- Drives a tracked robot's rubber belt by its central lugs.
- Belt: its inner face runs at 120 mm radius. There, 20 lugs make one full turn.
- Each lug is 12 mm deep. Along the belt it is 23.3 mm long at the face and 14 mm at the tip; across the belt it is 15 mm wide.
- Hub: a 39.7 mm pilot with a 74 mm flange behind it, and five M6 threads on 29 mm radius.
- Five spacers on each side carry the belt's edge discs. They stand on 98 mm radius, in line with the hub's threads, and their 9.9 mm spigots enter the wheel by 4 mm.
- Between the spacers and each face of the wheel lies a 4 mm guide ring. Its rim, from 114 to 120 mm radius, keeps the lugs from sliding off sideways; further in it is cut out like the wheel, so that the lugs can press mud out of the gaps.
- Torque: 50 N m, 100 at peak. Only about three lugs are engaged.
- Mud and grit get carried in with the lugs.
- 20 a year.

Mud decides the tooth form. A gap that just fits the lug would pack solid and lift the belt off. So the flanks follow the lug's taper with about 1 mm each side down to 106 mm radius, and the gap then runs on, 14.6 mm wide, to 94 mm: 14 mm of room below the lug's tip.

I cut it from 20 mm 6061 plate, wider than the lug, so the lug bears across its whole width. A laser gives all 20 gaps in one pass; the bolt holes are drilled in a jig.

The spacers' 10 mm holes fall in the middle of five teeth and leave 3 mm on each side. Suppose one lug takes the whole peak push, 880 N at 114 mm radius, 16 mm above the hole: 14 N m, or about 22 MPa there. Strength is ample; wear will set its life.

The bore is 40 mm, with five 6.6 mm bolt holes. Five 42 mm windows lighten the web, placed between the bolts, and leave a 14 mm rim under the gaps.

CAD program (CadQuery, mm):

```python
"""Sprocket wheel."""

import math
import cadquery as cq

CLEAR = {3: 3.4, 4: 4.5, 5: 5.5, 6: 6.6, 8: 9, 10: 11, 12: 12.5}
LUG_GAP = 20
SPROCKET_D = 240
WINDOWS = 5
WINDOW_D = 56
WINDOW_R = 66
TEETH, TOOTH_T, TOOTH_DEPTH, TOOTH_GAP = 20, LUG_GAP, 14, (14.6, 26.2)  # the toothed wheel behind the disc
GULLET_R, CORE_WINDOW_D = 94, 42  # each gap runs on 14 mm below the lug's tip, to take mud; the wheel's windows are smaller than the disc's
TIE_R = 98
TIE_PILOT = (10, 8)
HUB_PILOT = 40
HUB_BOLT_R = 29


def polar(radius, degrees):
    return radius * math.cos(math.radians(degrees)), radius * math.sin(math.radians(degrees))


def ring_of(radius, count, first=0):
    return [polar(radius, first + 360 * k / count) for k in range(count)]


HUB_BOLTS, TIES = (ring_of(radius, WINDOWS, 180 / WINDOWS) for radius in (HUB_BOLT_R, TIE_R))


def tooth_gap(up_to):
    """The room between two teeth, from the gullet out to a radius."""
    knee, narrow, wide = SPROCKET_D / 2 - TOOTH_DEPTH, *TOOTH_GAP
    mouth = narrow + (wide - narrow) * (up_to - knee) / (TOOTH_DEPTH + 1)
    half = [(GULLET_R, -narrow / 2), (knee, -narrow / 2), (up_to, -mouth / 2)]
    return (
        cq.Workplane("XY")
        .polyline(half + [(x, -y) for x, y in half[::-1]])
        .close()
        .extrude(TOOTH_T)
        .faces("<X")
        .edges("|Z")
        .fillet(6)
    )


wheel = cq.Workplane("XY").circle(SPROCKET_D / 2).extrude(TOOTH_T)
gap = tooth_gap(SPROCKET_D / 2 + 1)
for k in range(TEETH):
    wheel = wheel.cut(gap.rotate((0, 0, 0), (0, 0, 1), (180 + 360 * k) / TEETH))

result = (
    wheel.faces(">Z")
    .workplane(origin=(0, 0, 0))
    .hole(HUB_PILOT)
    .pushPoints(ring_of(WINDOW_R - (WINDOW_D - CORE_WINDOW_D) / 2, WINDOWS))
    .hole(CORE_WINDOW_D)
    .pushPoints(HUB_BOLTS)
    .hole(CLEAR[6])
    .pushPoints(TIES)
    .hole(TIE_PILOT[0])
)
```
